A warehouse robot hoists bins up beside its body. A bin that swings should meet a pad before it strikes the recessed upper part of the painted steel wall.

Requirements, in mm:
- Two pads per robot, 2,000 a year, centred 220 to either side of the middle and 235 above the rails.
- The bin's plastic side hangs 27.5 in front of the wall. Leave it at least 8 free, and stop it at least 12 before the wall.
- Behind each pad the wall has a 5.5 hole, and the chassis an M5 thread that starts 30 behind the wall's face. A spacer sleeve, 12 wide and 28.5 long, stands between wall and chassis. The same fixing holds the wall.
- A 33 kg bin presses with about 35 N, and may be moving up or down as it touches.
- No metal may touch the bin.

The bin slides along the pad while it rises, so the face should be slippery and leave no marks. Acetal does both, and a plain disc is quickly turned from bar.

I make it 18 thick: its face then lies 9.5 mm from the hanging bin, and a bin that touches it is still 18 mm from the wall. A diameter of 48 spreads the 35 N widely, and a 3 mm chamfer round the face lets a rising rim slide on instead of catching.

The pads alone don't keep metal off the bin. The aluminium guide rails at the ends of the wall reach 3.5 mm behind its rim and stand only 4 mm from it, so a bin that swings squarely touches them before it meets a pad. A thicker pad can't get in front of them and still leave the bin 8 mm. So I ask the rails' designer to cover both inner faces of each rail, over their full height and round their free edges, with self-adhesive polyethylene tape, 0.5 mm thick, once the rails are screwed on. A bin that swings squarely then meets plastic after 3.5 mm, 24 mm before the wall, and the pads remain as the stop, at their own height, for one whose side bulges or slips past a rail. Lower down such a bin can still touch metal as it passes: the front wheels' aluminium rims stand 6.5 mm from the hanging bin, and the wall's painted skirt 9.5 mm. After a swing of 3.5 mm the rims are only 3 mm away, so a bin that bulges by 3 mm or more should be taken out of use. The 8 mm free are kept at the pads but missed at the rails, which must stand close to lead the gripper. The gripper's guides, which run in the rails with 1.5 mm to spare at the side and 2.5 mm at the back, keep 1 mm and 2 mm.

One M5 cap screw through the middle clamps pad and wall to the chassis. Its head, 5 high, lies in a counterbore 11 wide and 7 deep, so it stays 2 mm below the face. Under it 11 mm of plastic take the clamping force, but not that of an M5 screw's usual 5.5 Nm: about 5.5 kN on the 33 mm² under the head is 167 MPa, and acetal yields at about 65. Tighten the screw to 1 Nm only, which gives 30 MPa, and secure it with threadlocker.

The part in FreeCAD (millimetres):

```python
"""Pad. Its back, which lies on the wall, is at z = 0, and +z points out to the bin."""

import FreeCAD as App
import Part
from FreeCAD import Vector

CLEAR = {3: 3.4, 4: 4.5, 5: 5.5, 6: 6.6, 8: 9}  # ISO 273
PAD_D = 48
PAD_T = 18


def turned(*profile):
    """Revolves a half section of (radius, z) corners about z."""
    points = [Vector(r, 0, z) for r, z in profile]
    face = Part.Face(Part.makePolygon(points + points[:1]))
    return face.revolve(Vector(0, 0, 0), Vector(0, 0, 1), 360)


bumper = turned(
    (CLEAR[5] / 2, 0),
    (PAD_D / 2, 0),
    (PAD_D / 2, PAD_T - 3),
    (PAD_D / 2 - 3, PAD_T),
    (5.5, PAD_T),
    (5.5, PAD_T - 7),
    (CLEAR[5] / 2, PAD_T - 7),
)

result = bumper
Part.show(result)
```
